- Closes the open ends of a robot's box-section arm. One part number for both ends: 800 a year.
- Datum: middle of the arm's lower edge.
- The end face is 102 mm high and 172 mm wide at top and bottom, bulging to 180 mm at mid-height, with 5 mm corner radii. M5 threads lie at x = ±79, z = 8.5 and 93.5.
- It should also show the joints' zero positions. At the shoulder end the mark, 3.2 mm wide, is in a fixed plate 6 mm below the arm; stop rings stand 2 mm above that plate and pass underneath. At the elbow end the mark is 6 mm above the arm.
- No load except a knock; indoor use.

With no load to carry, 1.9 mm aluminium sheet is enough. Laser cutting makes the outline, four 5.5 mm holes and the pointer in one pass, so the zero mark costs no extra part. Tumbling breaks the edges before powder coating.

The outline copies the arm's end, bulged sides included, so no edge stands out.

The pointer is 3 mm wide, to match the 3.2 mm mark, and extends 2.5 mm past the lower edge. The arm has 6 - 2 = 4 mm of air over the stop rings, so the pointer passes them with 1.5 mm to spare.

The screw holes are symmetrical about mid-height. The same cover therefore fits upside down at the elbow end, where its pointer stands up toward the mark above with 3.5 mm left.

The model, in build123d:

```python
"""End cover."""

from build123d import *

CLEAR = {3: 3.4, 4: 4.5, 5: 5.5, 6: 6.6, 8: 9, 10: 11}
SHEET = 1.9
ARM_H = 102
ARM_HALF = 86
ARM_CROWN = 4
ARM_R = 5
END_SCREWS = [(x, z) for x in (-79, 79) for z in (8.5, ARM_H - 8.5)]
POINTER_W, POINTER_H = 3, 2.5


def arm_outline(half, bottom, top, crown, r):
    with BuildSketch() as outline:
        with BuildLine():
            Line((-half, bottom), (half, bottom))
            ThreePointArc((half, bottom), (half + crown, ARM_H / 2), (half, top))
            Line((half, top), (-half, top))
            ThreePointArc((-half, top), (-half - crown, ARM_H / 2), (-half, bottom))
        make_face()
        fillet(outline.vertices(), r)
    return outline.sketch


with BuildPart() as cover:
    with BuildSketch():
        add(arm_outline(ARM_HALF, 0, ARM_H, ARM_CROWN, ARM_R))
        Rectangle(POINTER_W, 2 * POINTER_H)  # points at the zero mark
        with Locations(*END_SCREWS):
            Circle(CLEAR[5] / 2, mode=Mode.SUBTRACT)
    extrude(amount=SHEET)

result = cover.part
```
